- Hangs from a welding head's shelf and guides an air press that pushes a nozzle onto the work.
- Datum: the shelf's underside and the column's front face, on its centre line.
- Shelf: M8 screws from above at ±14 across, 15 and 90 behind the front face.
- On the front face: a guide rail 12 wide and 150 long, its middle 418 down, with six M3 screws at 25 pitch.
- Also on the front: a cylinder 40 square, with M4 screws at ±15, 236 and 312 down.
- On the right side: an air throttle with M3 screws, 10 behind the front, 458 and 480 down.
- The nozzle works 120 ahead of the front face and 570 down, with 126 N upward on it. It should shift by no more than about 0.2 mm.
- A ledge under the shelf begins 119 behind the front face. A lamp stands 41 to one side.
- Yearly need: 100.

The nozzle may shift very little, so this is a matter of stiffness. The force acts 136 mm ahead of the column's middle and gives 17 N m all the way up. In a section of 50 × 32 mm that is only 2 MPa.

Over the 210 mm from the slide up to the root, the column leans 17,100 × 210 / (69,000 × 136,500) = 0.4 mrad, about 0.1 mm at the nozzle. At 32 mm deep right up to the shelf it would lean over twice the length. So from 218 mm below the shelf it deepens, to 110 mm at the top. That clears the ledge by 9 mm and spreads the M8 screws 75 mm apart.

I mill it from 6061 lying on its side, so the whole profile, with its 40 mm and 10 mm radii, is cut in one pass round. The M8 threads are 21 mm deep.

CAD program (CadQuery, mm):

```python
"""Press column. z = 0 is the top of the 12 mm shelf, so the column begins at its underside, z = -12; y runs back from the column's front face."""

import cadquery as cq


def pair(a, about=0):
    """Two places, a to each side."""
    return (about - a, about + a)


def grid(xs, ys):
    """Every point that these coordinates make."""
    return [(x, y) for x in xs for y in ys]


def row(count, pitch, about=0):
    """Evenly spaced places."""
    return tuple(about + pitch * (k - (count - 1) / 2) for k in range(count))


PITCH = {3: 0.5, 4: 0.7, 5: 0.8, 6: 1, 8: 1.25}
TAP_DRILL = {3: 2.5, 4: 3.3, 5: 4.2, 6: 5, 8: 6.8}

GUIDE_12_PITCH = 25  # MGN12H
HEAD_T = 12
COLUMN_W, COLUMN_T, COLUMN_LOW = 50, 32, -508
COLUMN_ROOT, COLUMN_KNEE, COLUMN_SCREWS = 110, -230, (pair(14), (15, 90))  # from the knee up it deepens toward the shelf
PRESS_RAIL_Z = -430
PRESS_RAIL_L = 150
CYLINDER_Z = -336
CYLINDER_SCREWS = (pair(15), (12, 88))
FLOW_AT = (10, -500)  # y, z
FLOW_SCREWS = (8, 30)


def tapped(body, face, points, m, depth):
    """A blind thread; the drill goes three pitches deeper."""
    body = body.copyWorkplane(face).pushPoints(points).hole(m, depth)
    return body.copyWorkplane(face).pushPoints(points).hole(TAP_DRILL[m], depth + 3 * PITCH[m])


def rail_holes(pitch, length, about=0):
    return row(int((length - 20) // pitch) + 1, pitch, about)


top = cq.Workplane("XY", origin=(0, 0, -HEAD_T))
front = cq.Workplane("XZ")
side = cq.Workplane("YZ", origin=(COLUMN_W / 2, 0, 0))

column = (
    cq.Workplane("YZ", origin=(-COLUMN_W / 2, 0, 0))
    .polyline([
        (0, -HEAD_T),
        (0, COLUMN_LOW),
        (COLUMN_T, COLUMN_LOW),
        (COLUMN_T, COLUMN_KNEE),
        (COLUMN_ROOT, -HEAD_T - 30),
        (COLUMN_ROOT, -HEAD_T),
    ])
    .close()
    .extrude(COLUMN_W)
    .edges(cq.selectors.NearestToPointSelector((0, COLUMN_T, COLUMN_KNEE)))
    .fillet(40)
    .edges(cq.selectors.NearestToPointSelector((0, COLUMN_ROOT, -HEAD_T - 30)))
    .fillet(10)
)
column = tapped(column, top, grid(*COLUMN_SCREWS), 8, 21)
column = tapped(column, front, grid((0,), rail_holes(GUIDE_12_PITCH, PRESS_RAIL_L, PRESS_RAIL_Z)), 3, 8)
column = tapped(column, front, [(x, CYLINDER_Z + z) for x, z in grid(*CYLINDER_SCREWS)], 4, 12)
column = tapped(column, side, [(FLOW_AT[0], FLOW_AT[1] + z) for z in FLOW_SCREWS], 3, 9)

result = column
```
